We need the hub that carries the turning bowl of a centrifugal parts feeder, 60 a year. Heights are from its lower end.

- **Bearings:** two 6016, 80 x 125 x 22 mm, one flush with each end, 115 mm over both. Their inner rings stand still on a spindle, with a 92 mm spacer between them.
- **Drive:** a chain sprocket with a 114 mm bore lies against the lower end. It has six holes for M8 on a 143 mm circle.
- **Bowl carrier:** a 12 mm plate with a 160.4 mm bore rests at 80 mm. It has eight holes for M8 on a 194 mm circle.
- **Chain case:** its fixed cover lies at 31 to 32.5 mm and has an opening of 166 mm.

The hub turns at up to 38 rpm in a dry hall. It carries a 30 kg bowl and 4 kg of caps. The drive slips at 80 N m, when the chain pulls sideways with 660 N, 4 mm below the lower end.

The hub has to hold two bearings in line and join sprocket to bowl. I turn it from C45 tube and grind both bearing seats in one holding, so that they share an axis.

The outer rings turn while the chain always pulls from one side, so in a loose seat they would creep. The seats are therefore 124.98 mm, a light press. Between them the bore narrows to 114 mm. That gives each ring a 5.5 mm shoulder and leaves 11 mm round the spacer.

The body is 160 mm outside, 3 mm clear of the case cover all round. At the lower end this leaves a wall of 17.5 mm, with the six M8 threads near its middle.

A flange of 220 x 15 mm carries the bowl's plate. The 160 mm body goes on above it and centres the plate, and an undercut in the corner lets the plate lie flat. Eight M8 threads go through the flange. At 80 N m each bolt takes 80/(8 x 0.097) = 103 N.

The model, in OpenSCAD:

```openscad
// Rim housing, drawn at its height in the machine: its lower end, the brief's zero, lies at z = 1075.

$fn = 96;

BIG = [80, 125, 22];
BIG_SEAT = BIG[1] - 0.02;
HUB_D = 160;
HUB_LOW = 1075;
HUB_TOP = 1190;
HUB_SHOULDER = 114;
HUB_FLANGE_D = 220;
HUB_FLANGE_T = 15;
SPIDER_Z = 1155;
HUB_FILLET = 2;
SPROCKET_SCREW_AT = 71.5;
SPIDER_BOLT_AT = 97;
SPIDER_ARMS = 8;
M8_PITCH = 1.25;
eps = 0.01;

// Places children evenly on a circle.
module circle_of(r, count, z = 0, start = 0) {
    for (k = [0 : count - 1])
        rotate([0, 0, start + 360 * k / count])
            translate([r, 0, z])
                children();
}

// Blind thread, open at the bottom, with the core drilled three pitches deeper.
module tap(d, pitch, depth) {
    translate([0, 0, -eps]) {
        cylinder(d = d, h = depth + eps);
        cylinder(d = d - pitch, h = depth + 3 * pitch + eps);
    }
}

// The corners of a round length with both ends chamfered; of a bore, if edge is negative.
function barrel(d, low, high, edge = 1) = [
    [d / 2 - edge, low],
    [d / 2, low + abs(edge)],
    [d / 2, high - abs(edge)],
    [d / 2 - edge, high]
];

// The undercut of a seat that runs up (way 1) or down from its shoulder; in a bore, depth is negative.
module relief(d, shoulder, way, depth = 0.3) {
    translate([depth > 0 ? d / 2 - depth : d / 2 - eps, min(shoulder, shoulder + 2 * way)])
        square([abs(depth) + eps, 2]);
}

// The bore of a housing with a bearing's seat at each end: four corners for the lower seat, four for the upper.
function two_seats(d, low, high, width, between) =
    let (mouths = barrel(d, low, high, -0.5)) [
        mouths[0],
        mouths[1],
        [d / 2, low + width],
        [between / 2, low + width],
        [between / 2, high - width],
        [d / 2, high - width],
        mouths[2],
        mouths[3]
    ];

HUB_SHOULDERS = [HUB_LOW + BIG[2], HUB_TOP - BIG[2]];
HUB_BARREL = barrel(HUB_D, HUB_LOW, HUB_TOP);
HUB_OUTSIDE = [
    HUB_BARREL[0],
    HUB_BARREL[1],
    // fillet under the flange
    for (a = [180 : -7.5 : 90])
        [HUB_D / 2 + HUB_FILLET * (1 + cos(a)),
         SPIDER_Z - HUB_FLANGE_T + HUB_FILLET * (sin(a) - 1)],
    each barrel(HUB_FLANGE_D, SPIDER_Z - HUB_FLANGE_T, SPIDER_Z),
    [HUB_D / 2, SPIDER_Z],
    HUB_BARREL[2],
    HUB_BARREL[3]
];
HUB_INSIDE = two_seats(BIG_SEAT, HUB_LOW, HUB_TOP, BIG[2], HUB_SHOULDER);

module hub_profile() {
    difference() {
        polygon(concat(
            HUB_OUTSIDE,
            [for (i = [len(HUB_INSIDE) - 1 : -1 : 0]) HUB_INSIDE[i]]
        ));
        relief(BIG_SEAT, HUB_SHOULDERS[0], -1, -0.3);
        relief(BIG_SEAT, HUB_SHOULDERS[1], 1, -0.3);
        relief(HUB_D, SPIDER_Z, 1);
    }
}

module hub() {
    difference() {
        rotate_extrude($fn = 360)
            hub_profile();

        // sprocket screws
        circle_of(SPROCKET_SCREW_AT, 6, HUB_LOW)
            tap(8, M8_PITCH, 15);

        // spider bolts
        circle_of(SPIDER_BOLT_AT, SPIDER_ARMS, SPIDER_Z - HUB_FLANGE_T - eps, 22.5)
            cylinder(d = 8, h = HUB_FLANGE_T + 2 * eps);
    }
}

hub();
```
